We need the web for the long edge of a wire trolley shelf: the piece that carries shear between the deck and the bottom rail, so that the two act as one deep beam.

Datum is the underside of the deck wires, at mid-length. These wires are 3.8 mm thick, cross the edge at 20.5 mm pitch and sit symmetrically, the first pair 10.25 mm either side of the middle. The bottom rail is 7 mm steel wire, parallel to the edge, with its top 16.5 mm below the datum before joining. The web must touch a deck wire wherever it comes up, and the rail wherever it goes down.

The corner rings begin 350 mm from the middle, and the web has to stay clear of them. Shear reaches 404 N when the loaded trolley is pushed against its brakes. Damp kitchens again, and 24,000 pieces a year.

One continuous wire bent to and fro gives a full row of diagonals in a single piece, made on a wire former from S355 coil. It is resistance welded at every bend and chrome plated with the shelf.

The deck pitch sets the shape. A crest under every third wire puts crests 61.5 mm apart, so ten crests and eleven troughs reach 307.5 mm each way. The slopes stand at 24 degrees, which makes the rounded zigzag 16.6 mm tall over the wire and lets it touch both neighbours.

The wire is 4 mm. Along a slope the force is 404 / sin 24° = 993 N, or 79 MPa. The bends beside the welds take more, so sample trusses must prove them.

Bends have a 6 mm radius on the centre line, 4 mm inside, one wire diameter. Short tails end 323 mm from the middle, well clear of the rings, with 0.5 mm chamfers.

CAD program (CadQuery, mm):

```python
"""Long zigzag. The origin is at mid-length and mid-height, 8.2 mm below the underside of the deck wires; z is up."""

from math import cos, radians, sin, tan
import cadquery as cq

DECK_PITCH = 20.5
WIRE_END = 0.5  # chamfer on the free ends that fingers meet
ZIG_D, ZIG_R, ZIG_ANGLE, ZIG_TAIL = 4, 6, 24, 17
ZIG_EVERY = 3  # a crest lies under every third deck wire
LONG_CRESTS = 10
ZIG_STEP = ZIG_EVERY * DECK_PITCH / 2
ZIG_HEIGHT = ZIG_STEP * tan(radians(ZIG_ANGLE))  # between the corners, before rounding


def zigzag_points(bends, first):
    """Corners (x, z) of a zigzag along x, between its two tails; the first is a crest (1) or a trough (-1)."""
    corners = [((k - (bends - 1) / 2) * ZIG_STEP, first * (-1) ** k * ZIG_HEIGHT / 2) for k in range(bends)]
    end_x = corners[-1][0] + ZIG_TAIL * cos(radians(ZIG_ANGLE))
    end_z = corners[-1][1] - first * ZIG_TAIL * sin(radians(ZIG_ANGLE))
    return [(-end_x, end_z), *corners, (end_x, end_z)]


LONG_ZIGZAG = zigzag_points(2 * LONG_CRESTS + 1, -1)
points = LONG_ZIGZAG

# Each corner is rounded by an arc that is symmetric about the corner's x
angle = radians(ZIG_ANGLE)
half_width = ZIG_R * sin(angle)
end_drop = ZIG_R * (1 / cos(angle) - cos(angle))
mid_drop = ZIG_R * (1 / cos(angle) - 1)

path = cq.Workplane("XZ").moveTo(*points[0])
for x, z in points[1:-1]:
    side = 1 if z > 0 else -1
    path = path.lineTo(x - half_width, z - side * end_drop).threePointArc(
        (x, z - side * mid_drop), (x + half_width, z - side * end_drop)
    )
path = path.lineTo(*points[-1]).wire()

start = cq.Plane(
    origin=(points[0][0], 0, points[0][1]),
    xDir=(0, 1, 0),
    normal=(points[1][0] - points[0][0], 0, points[1][1] - points[0][1]),
)
wire = cq.Workplane(start).circle(ZIG_D / 2).sweep(path)

result = wire.faces("%PLANE").edges().chamfer(WIRE_END)
```
